- Job: the turning body of a wheel with its motor inside, on a warehouse robot. It joins magnet ring, two end caps and tyre.
- Datum: the wheel's mid-plane and axis.
- Magnet ring: 130 mm outside, 30 mm long, centred on the mid-plane, with its own steel back. It is bonded in and runs 0.5 mm clear of the stator, so it must sit true. It enters from the outer side.
- End caps: 154 mm across, bearing on faces 23 mm either side of the mid-plane. Their spigots are 2 mm long, 123.96 mm across on the inner side and 130.06 mm on the outer. Six M4 screws on a 142 mm circle hold each cap and reach 8 mm into the rim.
- Tyre: 170 mm outside, 46 mm wide, at least 7 mm thick in the middle.
- Loads: 280 N on the tyre, 16 N m peak torque.
- Indoors, 600 a year.

The rim must hold magnets and both bearing caps on one axis. The magnet ring brings its own steel back, so the rim need not carry flux, and 6061-T6 aluminium keeps it light. It is turned from thick tube in two set-ups.

The main bore is 130.1 mm, which leaves 0.1 mm on the diameter for adhesive. It runs in from the outer face and ends at a step 15 mm past the mid-plane, so the ring is pushed home and lies centred. Beyond the step the bore is 124 mm and takes the inner cap's spigot. The outer cap centres in the main bore itself.

At 16 N m the bond carries 246 N over 12,250 mm², or 0.02 MPa.

An outside diameter of 155 mm leaves 7.5 mm for the tyre and a 12.4 mm wall. That wall holds the M4 threads, 10 mm deep, with 4 mm of metal between thread and bore.

The model, in build123d:

```python
"""Rim. The magnet ring is bonded against the step in its bore."""

from functools import cache
from build123d import *

PITCH = {2: 0.4, 3: 0.5, 4: 0.7, 5: 0.8, 6: 1, 8: 1.25}
CORE = {2: 1.6, 3: 2.5, 4: 3.3, 5: 4.2, 6: 5, 8: 6.8}
DRILL_POINT = 0.3  # length of a 118 degree point, in diameters
RUN_OUT = 3  # pitches of drilled hole under a blind thread
WHEEL_W = 46
RIM_D, RIM_STEP_D = 155, 124
ROTOR_D = 130
ROTOR_L = 30
GLUE_GAP = 0.1
RIM_BORE = ROTOR_D + GLUE_GAP
CAP_PCD = 142
CAP_SCREWS = 6
CAP_THREAD = 10
UP = (Align.CENTER, Align.CENTER, Align.MIN)
CUT = Mode.SUBTRACT


def facing(at, way, x_dir=None):
    """A place whose z points that way."""
    return Location(Plane(at, x_dir=x_dir, z_dir=way))


@cache
def blind_thread(d, depth):
    """What drill and tap take out below z = 0."""
    core, floor = CORE[d] / 2, depth + RUN_OUT * PITCH[d]
    with BuildPart() as hole:
        with BuildSketch(Plane.XZ):
            Polygon((0, 0), (0, -floor - DRILL_POINT * CORE[d]), (core, -floor), (core, -depth), (d / 2, -depth), (d / 2, 0), align=None)
        revolve(axis=Axis.Z)
    return hole.part


def rims(part, d, *heights):
    """The round edges of that diameter at those heights."""
    return [e for e in part.edges().filter_by(GeomType.CIRCLE) if abs(2 * e.radius - d) < 0.004 and any(abs(e.arc_center.Z - z) < 0.01 for z in heights)]


with BuildPart() as rim:
    Cylinder(RIM_D / 2, WHEEL_W)
    Hole(RIM_STEP_D / 2)
    with Locations((0, 0, -ROTOR_L / 2)):
        Cylinder(RIM_BORE / 2, WHEEL_W, align=UP, mode=CUT)
    chamfer(rims(rim, RIM_BORE, WHEEL_W / 2) + rims(rim, RIM_STEP_D, -WHEEL_W / 2), 0.5)
    with Locations(*[facing((0, 0, s * WHEEL_W / 2), (0, 0, s), (1, 0, 0)) for s in (-1, 1)]):
        with PolarLocations(CAP_PCD / 2, CAP_SCREWS):
            add(blind_thread(4, CAP_THREAD), mode=CUT)

result = rim.part
```
